Design the link between the waist joint of an android bust and its chest plate. Datum: the underside of the chest plate, on the waist's axis, measuring downward. The plate is 4 mm thick, with four 4.5 mm holes at 45° on a 32 mm circle; M4 x 12 cap screws come down through them. The joint's hub starts 49 mm below. It is 25 mm across, with a 12 mm bore 20 mm deep and a 4 mm cross hole, fore and aft, 10 mm from its end.

The link carries 5.2 kg of torso and head. When both waist drives stall upward they try to lift the chest off the joint with 360 N. A push on the face adds 3.3 N m of twist. It can be seen from the front. One a year, for indoor use.

What is asked for is a flange above and a plug below, on one axis, and that is lathe work. I turn it from 6061-T6 bar.

The plug is 11.97 mm across and 19 mm long, so it slides into the 12 mm bore and stops 1 mm short of its floor. The shoulder then seats on the hub. A 4 mm spring pin takes lift and twist. The lift bears on 4 × 12 mm, 7.5 MPa; the twist peaks at 6 × 3300 / (4 × 12²) = 34 MPa.

The flange is 42 mm across and 8 mm thick. That matches the 8 mm of screw that passes the plate, two diameters of M4 thread, and leaves 3 mm of metal outside the threads. The body between is 24 mm, 1 mm less than the hub it meets, so the two read as one column. A collar of 34 mm goes round it from 38 to 43 mm below the plate.

The model, in build123d:

```python
"""Spine. Drawn on its flange; it hangs under the chest plate."""

import math
from build123d import *

WAIST = Vector(0, 0, 209)  # centre of the waist cross
WAIST_JOINT = (12, 25, 37, 20)  # DIN 808 universal joint 12 x 25 x 74: bore, outside, half length, depth of the bore
JOINT_PIN, JOINT_PIN_IN = 4, 10  # ISO 8752 spring pin, and its place from the end of the hub
CHEST_Z = 295
SPINE_D, SPINE_FLANGE, SPINE_FLANGE_T, SPINE_PCD = 24, 42, 8, 32
SPINE_COLLAR = (34, 38, 43)  # across, and its two faces under the chest plate
CUT = Mode.SUBTRACT


def spot(axis, u, v, w):
    return Vector({"x": (w, u, v), "y": (u, w, v), "z": (u, v, w)}[axis])


def polar(radius, angle, centre=(0, 0)):
    return centre[0] + radius * math.cos(math.radians(angle)), centre[1] + radius * math.sin(math.radians(angle))


def circle_of(count, pitch_circle, first=45, centre=(0, 0)):
    return [polar(pitch_circle / 2, first + 360 * k / count, centre) for k in range(count)]


def outline(axis, points, at, radius=0):
    face = Face(Wire.make_polygon([spot(axis, u, v, at) for u, v in points]))
    return face.fillet_2d(radius, face.vertices()) if radius else face


def bosses(axis, spots, d, start, end, mode=Mode.ADD):
    way = spot(axis, 0, 0, 1)
    extrude([Face(Wire.make_circle(d / 2, Plane(spot(axis, u, v, start), z_dir=way))) for u, v in spots], amount=end - start, dir=way, mode=mode)


def holes(axis, spots, d, start, end):
    bosses(axis, spots, d, start, end, CUT)


def turned(profile, mode=Mode.ADD):
    """A profile of (radius, z), turned about z."""
    revolve(outline("y", profile, 0), Axis.Z, mode=mode)


def spigot(joint, shoulder):
    """The end of a shaft in a universal joint's hub, upward from its shoulder."""
    r, top = joint[0] / 2 - 0.015, shoulder + joint[3] - 1
    return [(r, shoulder), (r, top - 0.6), (r - 0.6, top), (0, top)]


SPINE_H = CHEST_Z - WAIST.Z - WAIST_JOINT[2]
SPINE = [(0, 0), (SPINE_FLANGE / 2, 0), (SPINE_FLANGE / 2, SPINE_FLANGE_T), (SPINE_D / 2, SPINE_FLANGE_T), (SPINE_D / 2, SPINE_H - 0.6), (SPINE_D / 2 - 0.6, SPINE_H), *spigot(WAIST_JOINT, SPINE_H)]

with BuildPart() as spine:
    turned(SPINE)
    bosses("z", [(0, 0)], *SPINE_COLLAR)
    holes("z", circle_of(4, SPINE_PCD), 4, 0, SPINE_FLANGE_T)
    holes("y", [(0, SPINE_H + JOINT_PIN_IN)], JOINT_PIN, -10, 10)

result = spine.part
```
